The front body section of a spraying drone ties two arms and two legs to the airframe, and houses electronics in dust and chemical mist; 20,000 are needed a year. From the aircraft's centre at the section's underside (x right as seen from ahead, y aft, z up, mm), the arm faces centre on (±209, −228, 52), point 44° forward of sideways and rise 1.2°, each with four M6 on a 63 mm square and up to 780 N m of upward bending; leg flanges with four M6 on 62 x 38 mm, the long side 47° aft of sideways, meet the underside at (±227, −208); rail stacks 50 wide and 70 high enter from behind at x = ±183, z = 4, with M8 bolts at x = ±167, y = −152 and −120. A 3 mm deck at z = 95 shares the bending, a circuit board needs six M3 on 210 x 60 mm round (0, −181, 12), and sensor modules need a floor reaching forward to y = −350, with M3 from above at (±52, −308) and (±52, −255), and for the laser scanner at (−118.1, −269.6) and (−108.8, −289.6). Each arm's cables need a 25 mm hole at the centre of its face and an 8 mm one 21 mm above that. The nose's covers need four M3 from ahead at (±60, −349, 20) and (±146, −266, 20), and four 3.4 mm holes in the floor at (±42, −338) and (±88, −250). Two aerials need M6 from below at (±121, −238), and other cables need 16 mm holes in the floor at (±140, −182) and a 12 mm one at (0, −341.5).

The arms decide this piece. 780 N m over the 95 mm between floor and deck is a push and pull of 8.2 kN at each arm. I make a tray whose 4 mm floor is the lower chord, and raise four eight-sided towers beside each arm to the deck. Their tops have 8 mm seats for shear sleeves, so the deck's screws needn't carry the force sideways.

At 20,000 a year it is die-cast in A380, then drilled and tapped in a jig. The outer walls lean in by 1.2°, which sets the arm faces square to the rising arms and also serves as draft. The arm walls are about 9 mm thick at the floor, the others about 6, thinning upward. The towers are cored from both ends to avoid thick metal. The floor juts out past the arm walls to take the leg flanges, with a boss for each screw, and runs forward as a shelf for the modules.

The part in CadQuery (millimetres):

```python
"""Front frame, drawn at its height in the aircraft: its underside, the brief's z = 0, lies at z = 648. A tray whose walls lean in by the arms' dihedral. Its floor is the lower chord of the frame, and four towers at each arm hand the thrust to the deck."""

import math
import cadquery as cq

DRAFT = 1.5
CORE_DRAFT = 3
CLEAR = {3: 3.4, 4: 4.5, 5: 5.5, 6: 6.6, 8: 8.4}
ARM_Z, DIHEDRAL = 700, 1.2
ARM_ROOT = (209, -228)
ARM_HEADING = -44
FLANGE_SCREW = 31.5
FLOOR_Z = 648
FLOOR_T = 4
FRAME_TOP = 743
SPONGE_GAP = 2
SHEAR_SLEEVE = (8, 10)
SLEEVE_SEAT = 7.2
RAIL_X = 183
RAIL_W = 50
RAIL_BOLT_X = 167
RAIL_BOLT_Y = (-152, -120)
BOARD_Z = 660
SIGNAL_Y = -181
LEG_D = 32
SKID_X = 362
LEG_LEAN = 12.1
SHOE_T = 3
SKID_Z = LEG_D / 2 + SHOE_T
LEG = [(-211, 634), (-334, SKID_Z)]
AERIAL_AT = (121, -238)
LIDAR_AT, LIDAR_HEADING = (-160, -298, 712), 205
Y, Z = cq.Vector(0, 1, 0), cq.Vector(0, 0, 1)
SIDES = (-1, 1)


def tan(angle):
    return math.tan(math.radians(angle))


def polar(r, angle):
    return r * math.cos(math.radians(angle)), r * math.sin(math.radians(angle))


def circle_of(r, count, start=0):
    return [polar(r, start + 360 * k / count) for k in range(count)]


def corners(u, v, centre=(0, 0)):
    return [(centre[0] + a * u, centre[1] + b * v) for a, b in ((-1, -1), (1, -1), (1, 1), (-1, 1))]


def both_sides(half):
    """A closed outline from its half on +x."""
    return [*half, *((-x, y) for x, y in reversed(half))]


def pairs(*places):
    return [(side * x, *rest) for x, *rest in places for side in SIDES]


def rect(u0, u1, v0, v1):
    return [(u0, v0), (u1, v0), (u1, v1), (u0, v1)]


def inset(points, by):
    """A polygon whose edges have moved in."""
    points = [cq.Vector(*p) for p in points]
    moved = []
    for before, here, after in zip([points[-1], *points], points, [*points[1:], points[0]]):
        n1, n2 = (Z.cross(q - p).normalized() for p, q in ((before, here), (here, after)))
        moved.append((here + (n1 + n2) * (by / (1 + n1.dot(n2)))).toTuple()[:2])
    return moved


def outline(points, z=0, r=0):
    """A polygon with rounded corners."""
    wire = cq.Wire.makePolygon([cq.Vector(x, y, z) for x, y in points], close=True)
    if r:
        face = cq.Face.makeFromWires(wire)
        wire = face.fillet2D(r, face.Vertices()).outerWire()
    return wire


def pad(points, start, end, draft, r=0, frames=(cq.Location(),)):
    """Extrudes a polygon from one height to another; it narrows by the draft on the way."""
    by = abs(end - start) * tan(draft)
    solid = cq.Solid.makeLoft([outline(points, start, r), outline(inset(points, by), end, r - by if r else 0)], True)
    return cq.Workplane().newObject([solid.moved(frame) for frame in frames])


def posts(places, d, start, end, draft, frame=cq.Location()):
    """Round bosses or holes, d across at their start."""
    height = abs(end - start)
    boss = cq.Solid.makeCone(d / 2, d / 2 - height * tan(draft), height, cq.Vector(0, 0, start), cq.Vector(0, 0, end - start))
    return cq.Workplane().newObject([boss.moved(frame * cq.Location((x, y, 0))) for x, y in places])


PITCH = {3: 0.5, 4: 0.7, 5: 0.8, 6: 1, 8: 1.25}


def drill(at, along, profile):
    tool = cq.Workplane("XZ").polyline(profile).close().revolve(360, (0, 0, 0), (0, 1, 0)).val()
    return tool.moved(cq.Plane(at, normal=along).location)


def hole(at, along, d, depth):
    """A drilled hole with its point."""
    r = d / 2
    return drill(at, along, [(0, -1), (r, -1), (r, depth), (0, depth + 0.6 * r)])


def tapped(at, along, size, length):
    """Threads are plain, at the major diameter."""
    r, depth = round(size - PITCH[size], 1) / 2, length + 2.5 * PITCH[size]
    return drill(at, along, [(0, -1), (size / 2, -1), (size / 2, length), (r, length), (r, depth), (0, depth + 0.6 * r)])


FLANGE_SCREWS = corners(FLANGE_SCREW, FLANGE_SCREW)


def handed(point, side):
    return cq.Vector(side * point.x, point.y, point.z)


def skid_point(y, z):
    return cq.Vector(SKID_X - (z - LEG_D / 2) * tan(LEG_LEAN), y, z)


def leg_seat(side):
    """The level face under the frame on which a leg's socket sits."""
    top, foot = (skid_point(*corner) for corner in LEG)
    down = (foot - top).normalized()
    at = top + down * ((FLOOR_Z - top.z) / down.z)
    return cq.Plane(handed(at, side), handed(down, side).cross(Z), Z)


LEG_SCREWS = corners(31, 19)
LEG_SEAT = (40, 31)
FLOOR_TOP = FLOOR_Z + FLOOR_T
WALL_TOP = FRAME_TOP - SPONGE_GAP


def root_frame(side=1):
    """On the frame's face, x outward along the arm."""
    heading = ARM_HEADING if side > 0 else 180 - ARM_HEADING
    return (
        cq.Location((side * ARM_ROOT[0], ARM_ROOT[1], ARM_Z))
        * cq.Location((0, 0, 0), (0, 0, 1), heading)
        * cq.Location((0, 0, 0), (0, 1, 0), -DIHEDRAL)
    )


def spot(frame, x=0, y=0, z=0):
    return (frame * cq.Location((x, y, z))).toTuple()[0]


def frame_plan():
    a, b = (spot(root_frame(), 0, y, FLOOR_Z - ARM_Z)[:2] for y in (-46, 46))
    return both_sides([(142, -228), a, b, (217, -105), (149, -105), (143, -135)])


FRAME_WALL, ROOT_WALL, ROOT_DRAFT = 6.2, 8.9, 0.6  # at the floor; they thin upward by the draft
DECK_SCREWS = pairs((122, -143), (218, -165))
DECK_BOLTS = pairs((171, -256), (156, -241), (238, -190), (224, -144))
SIGNAL_SCREWS = [(x, y) for x in (-105, 0, 105) for y in (-30, 30)]
BOARD_POSTS = [(x, SIGNAL_Y + y) for x, y in SIGNAL_SCREWS]
SHELF = both_sides([(66, -350), (155, -262), (155, -226)])
MASK_SCREWS, MASK_SCREW_Z = pairs((60, -349), (146, -266)), 668
CHIN_SCREWS = pairs((42, -338), (88, -250))
MODULE_AT = {"Avionics module": (0, -308), "Radio module": (0, -255)}
MODULE_EARS = pairs((52, 0))
LIDAR_FRAME = cq.Location(LIDAR_AT) * cq.Location((0, 0, 0), (0, 0, 1), LIDAR_HEADING)
LIDAR_FEET = [(-50, -8), (-50, 14)]
SHELF_SCREWS = [*((x + u, y + v) for x, y in MODULE_AT.values() for u, v in MODULE_EARS), *(spot(LIDAR_FRAME, *at)[:2] for at in LIDAR_FEET)]
CAMERA_LEAD, CAMERA_HOLE, TRUNK_HOLE, DETECTOR_WAY, NOSE_WAY = (0, -341.5), 12, (140, -182), 21, 112


def frame_holes():
    holes = [tapped((x, y, z), -Z, size, length) for places, z, size, length in ((DECK_BOLTS, FRAME_TOP, 6, 22), (DECK_SCREWS, FRAME_TOP, 4, 12), (BOARD_POSTS, BOARD_Z, 3, 8))
             for x, y in places]
    holes += [hole((x, y, FRAME_TOP), -Z, SHEAR_SLEEVE[0], SLEEVE_SEAT) for x, y in DECK_BOLTS]
    for side in SIDES:
        root, seat = root_frame(side), leg_seat(side)
        inward = cq.Vector(*spot(root, -1)) - cq.Vector(*spot(root))
        holes += [hole(spot(root, 0, y, z), inward, CLEAR[6], 9) for y, z in FLANGE_SCREWS]
        holes += [hole(spot(root), inward, 25, 9), hole(spot(root, 0, 0, DETECTOR_WAY), inward, 8, 9)]
        holes += [tapped(seat.toWorldCoords((x, y, 0)), Z, 6, 12.5) for x, y in LEG_SCREWS]
        holes += [hole((side * RAIL_BOLT_X, y, FLOOR_Z), Z, CLEAR[8], 6) for y in RAIL_BOLT_Y]
    holes += [tapped((x, y, FLOOR_TOP), -Z, 3, 6) for x, y in SHELF_SCREWS]
    holes += [tapped((x, y, FLOOR_Z), Z, 6, 7) for x, y in pairs(AERIAL_AT)]
    holes += [hole((x, y, FLOOR_TOP), -Z, CLEAR[3], 6) for x, y in CHIN_SCREWS]
    holes += [tapped((x, y, MASK_SCREW_Z), Y, 3, 11) for x, y in MASK_SCREWS]
    holes += [hole((*CAMERA_LEAD, FLOOR_TOP), -Z, CAMERA_HOLE, 6), *(hole((x, y, FLOOR_TOP), -Z, 16, 6) for x, y in pairs(TRUNK_HOLE))]
    return cq.Workplane().newObject(holes)


plan = frame_plan()
part = pad(plan, FLOOR_Z, WALL_TOP, DIHEDRAL)
part = part.cut(pad(inset(plan, FRAME_WALL - (WALL_TOP - FLOOR_TOP) * tan(1)), WALL_TOP, FLOOR_TOP, 1))
for side in SIDES:
    seat = leg_seat(side).location
    root = [spot(root_frame(side), x, y, FLOOR_Z - ARM_Z)[:2] for x, y in corners(ROOT_WALL / 2 - 1.25, 44, (-ROOT_WALL / 2 - 1.25, 0))]
    rail = rect(side * RAIL_X - RAIL_W / 2 - 1.9, side * RAIL_X + RAIL_W / 2 + 1.9, -116, -19)
    part = (
        part.union(pad(corners(LEG_SEAT[0] + 1, LEG_SEAT[1] + 1), 0, FLOOR_T, 3, 9, [seat]))
        .union(posts(LEG_SCREWS, 13, 1, 10, CORE_DRAFT, seat))
        .union(pad(root, FLOOR_TOP, WALL_TOP, ROOT_DRAFT))
        .cut(pad(rail, FRAME_TOP, FLOOR_TOP, 1))
    )
part = (
    part.union(pad(corners(4.25, 6), FLOOR_TOP, FRAME_TOP, 0.55, 1, [cq.Location((x, y, 0)) for x, y in DECK_SCREWS]))
    .union(posts(BOARD_POSTS, 7.5, FLOOR_TOP, BOARD_Z, CORE_DRAFT))
    .union(pad(circle_of(8.7, 8, 22.5), FLOOR_Z, FRAME_TOP, 1, frames=[cq.Location((x, y, 0)) for x, y in DECK_BOLTS]))
)

# the shelf inside the nose
part = part.union(pad(SHELF, FLOOR_Z, FLOOR_TOP, 3, 4))
part = part.cut(pad(rect(-NOSE_WAY, NOSE_WAY, -240, -215), FRAME_TOP, 676, 3))
for x, y in MASK_SCREWS:
    part = part.union(pad(rect(x - 4.5, x + 4.5, y - 0.3, y + 8), FLOOR_TOP, MASK_SCREW_Z + 6, DRAFT, 2))

for side in SIDES:
    part = part.cut(posts(LEG_SCREWS, 4.8, 0, 8.5, CORE_DRAFT, leg_seat(side).location))
part = (
    part.cut(posts(DECK_BOLTS, 10, FLOOR_Z, FRAME_TOP - 28, 1.3))
    .cut(posts(DECK_BOLTS, 4.8, FRAME_TOP, FRAME_TOP - 21, 2.3))
    .cut(frame_holes())
)

result = part
```
